- Carries a robot's emergency stop button on the outside of its aluminium rear wall, facing up, and takes knocks before the button does.
- Datum: the wall's outer face and the surface on which the button sits.
- Button: M16 x 1 thread, head 40 mm across and 20.5 mm high. Its tail and plug reach 32 mm below the surface. The nut is 19 mm across flats.
- The button's lead enters the wall 25.5 mm below the surface.
- A cover's lip stands 5.3 mm out from the wall, just above the surface; the button's head must clear it.
- The tyres reach 76 mm behind the wall. Stay inside that.
- Nut and plug must be reachable after the part is on the robot.
- Load: a hand striking the button, taken as 300 N.
- Outdoors. 60 a year.

A shelf with three skirts, open below, guards the button and still lets a hand reach its nut and plug. It is laser-cut from 3 mm 5052-H32, which folds without cracking and welds to the wall.

The 16.3 mm hole is 30 mm from the wall, so the button's head clears the cover's lip by 4.7 mm. The shelf is 56 mm deep, 6 mm beyond the head and 20 mm inside the tyres' line. At 64 mm wide it covers the head by 12 mm on each side. The skirts hang to 46 mm, 14 mm below the plug.

The rear skirt runs the full width and stands 0.5 mm off the ends of the side skirts. A blow closes that gap, and the side skirts then carry it to the wall.

A 300 N strike gives 300 x 30 = 9,000 N mm at the wall. Two skirts of 3 x 46 mm take that at about 4 MPa.

The model, in FreeCAD:

```python
"""Switch hood. A shelf at z = 0 with three skirts; it is open below, for the button's nut and plug. The wall is at y = 0"""

import FreeCAD as App
import Part
from FreeCAD import Vector

PLATE = 3.04
HOOD = (64, 56, 46)
HOOD_R = 4
HOOD_GAP = 0.5
HOOD_RELIEF = 2
SWITCH_OUT = 30
SWITCH_HOLE = 16.3

(width, depth, height), bend = HOOD, HOOD_R + PLATE

# Outer and inner blocks of the two bent sections
sides, rear = [], []
for inset, radius in ((0, bend), (PLATE, HOOD_R)):
    x = width / 2 - inset
    block = Part.makeBox(2 * x, depth - bend, height - inset, Vector(-x, 0, -height))
    edges = [e for e in block.Edges
             if abs(abs(e.CenterOfMass.x) - x) < 1e-6 and abs(e.CenterOfMass.z + inset) < 1e-6]
    sides.append(block.makeFillet(radius, edges))

    y = depth - inset
    block = Part.makeBox(width - 2 * bend, y, height - inset, Vector(bend - width / 2, 0, -height))
    edges = [e for e in block.Edges
             if abs(e.CenterOfMass.y - y) < 1e-6 and abs(e.CenterOfMass.z + inset) < 1e-6]
    rear.append(block.makeFillet(radius, edges))

hood = sides[0].cut(sides[1]).fuse(rear[0].cut(rear[1])).removeSplitter()

# Below the bends the skirts close the corners, so that a blow on the rear one is borne by the other two
skirt = height - bend - HOOD_RELIEF
skirts = [Part.makeBox(PLATE, depth - PLATE - HOOD_GAP, skirt, Vector(x, 0, -height))
          for x in (-width / 2, width / 2 - PLATE)]
skirts.append(Part.makeBox(width, PLATE, skirt, Vector(-width / 2, depth - PLATE, -height)))
hood = hood.multiFuse(skirts).removeSplitter()

hood = hood.cut(Part.makeCylinder(SWITCH_HOLE / 2, 3 * PLATE, Vector(0, SWITCH_OUT, -2 * PLATE)))

result = hood
Part.show(result)
```
